Two air pistons push in opposite directions and this lever turns their push into a quarter turn of a valve shaft. Datum: shaft axis at the lever's mid-height.

Each piston carries a roller, 8 mm across and 16.4 long, on a straight line 16 mm to its own side of the axis. Seen from the axis, a roller swings from 43° one side of square to 47° the other. At 47° it pushes with up to 2,770 N across its track. The shaft has a hexagon 16.15 across flats and 18.4 over its corners, with a flat toward each roller.

The lever turns inside a 54 mm cylinder, between fixed guides at 7.9 mm above and below. The pistons' forks pass over it with a gap of at least 16 mm, which widens to 16.9 mm at the roller. It goes in first; the rollers must enter afterwards from the cylinder's ends. Greased; 500,000 turns; 10,000 a year.

The roller's distance from the axis changes from 16 to 23.5 mm, so each track is a radial slot, and it is open at the tip so that the rollers can enter later. A radius of 25.5 mm clears the cylinder by 0.4 mm at the lever's upper and lower edges, where the bore is narrower.

On a 15 mm thick flank the roller presses with 0.418 √(2,770 × 210,000 / (15 × 4)) = 1,300 MPa. That calls for a hard surface on a tough core: 16MnCr5, drop-forged, milled, broached, case-hardened, with the flanks ground. The slots are 8.1 wide. Their roots are slightly wider, so the grinding runs out just past the roller's innermost position and no step meets it.

Each prong is about 8.7 mm thick at the slot's root and bends with 2,770 × 8.6 / 189 = 126 MPa, before the notch effect that the 3.3 mm root radius keeps down. The hexagon turns a flat toward each slot, which leaves a web of 3.5 mm.

The model, in build123d:

```python
"""Yoke. Two open radial slots along x, and a hexagon with a flat toward each."""

from build123d import *

LEAD_IN = 0.5
ARM_OFFSET = 16  # roller line beside the shaft
YOKE_T, YOKE_R, YOKE_END, YOKE_DRAFT = 15, 25.5, 27, 5  # the tips are cut from the forged ends
YOKE_HUB, YOKE_FLAT, YOKE_TIP, YOKE_BLEND = 15.5, 6, 10, 3  # half widths at the hub, of its flat and at the tips
HEXAGON = 16.2
HEXAGON_R = 0.6
ROLLER_D = 8
SLOT_W, SLOT_MOUTH_R = ROLLER_D + 0.1, 0.5
SLOT_BOTTOM, SLOT_ROOT_R, SLOT_RELIEF = 11.6, 3.3, 0.08  # leaves a web of 3.5; the ground flanks run out into the wider root
SLOT_ROOT = SLOT_BOTTOM + SLOT_ROOT_R


def rounded_outline(corners):
    """A face from corners (x, y, radius)."""
    with BuildSketch() as outline:
        Polygon(*[corner[:2] for corner in corners], align=None)
        for x, y, radius in corners:
            if radius:
                fillet(outline.vertices().sort_by_distance((x, y, 0))[0], radius)
    return outline.sketch


def turned(profile):
    """A solid of revolution about z from points (radius, z) or (radius, z, fillet)."""
    half = rounded_outline([(*point, 0)[:3] for point in profile])
    with BuildPart() as solid:
        revolve(Plane.XZ * half, Axis.Z)
    return solid.part


def countersink(diameter, size=LEAD_IN, depth=1):
    """The 45 degree mouth of a hole, going down from z = 0."""
    mouth = diameter / 2 + size
    return turned([(0, depth), (mouth + depth, depth), (mouth - size - depth, -size - depth), (0, -size - depth)])


def yoke_blank(stock=0):
    """A lozenge, parted in the middle, with draft both ways; stock lies on faces and tips."""
    half = [(-YOKE_END, YOKE_TIP), (-YOKE_FLAT, YOKE_HUB), (YOKE_FLAT, YOKE_HUB), (YOKE_END, YOKE_TIP)]
    outline = rounded_outline([(x, y, YOKE_BLEND) for x, y in [*[(x, -y) for x, y in half], *reversed(half)]])
    with BuildPart() as blank:
        extrude(outline, YOKE_T / 2 + stock, both=True, taper=YOKE_DRAFT)
        if stock:
            fillet([edge for edge in blank.edges() if abs((edge @ 0.5).Z) > YOKE_T / 2], stock)
    return blank.part


def yoke_hexagon():
    with BuildSketch() as hexagon:
        RegularPolygon(HEXAGON / 2, 6, major_radius=False, rotation=30)
        fillet(hexagon.vertices(), HEXAGON_R)
    return hexagon.sketch


blank, hexagon = yoke_blank(), yoke_hexagon()
with BuildPart() as yoke:
    add(blank)
    # tips and slots
    with BuildSketch() as prongs:
        Circle(YOKE_R)
        with PolarLocations(SLOT_ROOT, 2):
            Rectangle(YOKE_R, SLOT_W, align=(Align.MIN, Align.CENTER), mode=Mode.SUBTRACT)
            SlotOverall(SLOT_W + 2 * SLOT_RELIEF, 2 * SLOT_ROOT_R, rotation=90, mode=Mode.SUBTRACT)
        fillet([v for v in prongs.vertices() if abs(v.X) > ARM_OFFSET and abs(abs(v.Y) - SLOT_W / 2) < 0.01], SLOT_MOUTH_R)
    extrude(amount=YOKE_T, both=True, mode=Mode.INTERSECT)
    # hexagon, with a lead-in on each face, so that the yoke fits either way up
    extrude(hexagon, YOKE_T, both=True, mode=Mode.SUBTRACT)
    for flip in (0, 180):
        add(Rot(X=flip) * Pos(Z=YOKE_T / 2) * countersink(HEXAGON, depth=LEAD_IN), mode=Mode.SUBTRACT)

result = yoke.part
```
